- Top of an electronics box slung under a drone. It keeps dust out and loose leads in.
- Datum: the box's long axis, y from the drone's centre.
- Box rim: 168 mm wide, y from −134 to 148; each corner cut off by 13 mm across and 8 along.
- Six bosses for 2.9 mm thread-cutting screws at x = ±78.5, y = −121, 50 and 135.
- Two cross rods pass 3 mm above the rim at y = ±11, and must not be touched.
- The box goes up between two side walls 174 mm apart.
- No load but its own weight and vibration. Opened only on the bench.
- 100 a year.

The rods leave 3 mm above the rim, so a lid with a raised edge or ribs has no room there. A flat plate of 2 mm passes under them with 1 mm to spare.

A flat shape is cheaper routed from sheet than printed, and phenolic laminate stays flat over 282 mm. It also insulates, should a lead inside chafe against it.

The outline repeats the box's rim, cut corners included, so nothing stands out toward the side walls and each side keeps its 3 mm. Six 3.3 mm holes give the screws clearance. Their heads stand higher than the rods' undersides, but the nearest row is 39 mm away from a rod.

The part in OpenSCAD (millimetres):

```openscad
// Box lid.

$fn = 96;

LID_T = 2;
BOX_W = 168;
BOX_FRONT = -134;
BOX_REAR = 148;
BOX_BEVEL = [13, 8];
BOX_BOSSES = [for (x = [-78.5, 78.5], y = [-121, 50, 135]) [x, y]];
CLEAR = 3.3;  // clearance hole for a 2.9 screw

module holes(points, d) {
    for (p = points)
        translate(p)
            circle(d = d);
}

module box_plan() {
    half = BOX_W / 2;
    across = BOX_BEVEL[0];
    along = BOX_BEVEL[1];
    right = [
        [half - across, BOX_FRONT],
        [half, BOX_FRONT + along],
        [half, BOX_REAR - along],
        [half - across, BOX_REAR]
    ];
    left = [for (i = [3:-1:0]) [-right[i][0], right[i][1]]];
    polygon(concat(right, left));
}

linear_extrude(height = LID_T)
    difference() {
        box_plan();
        holes(BOX_BOSSES, CLEAR);
    }
```
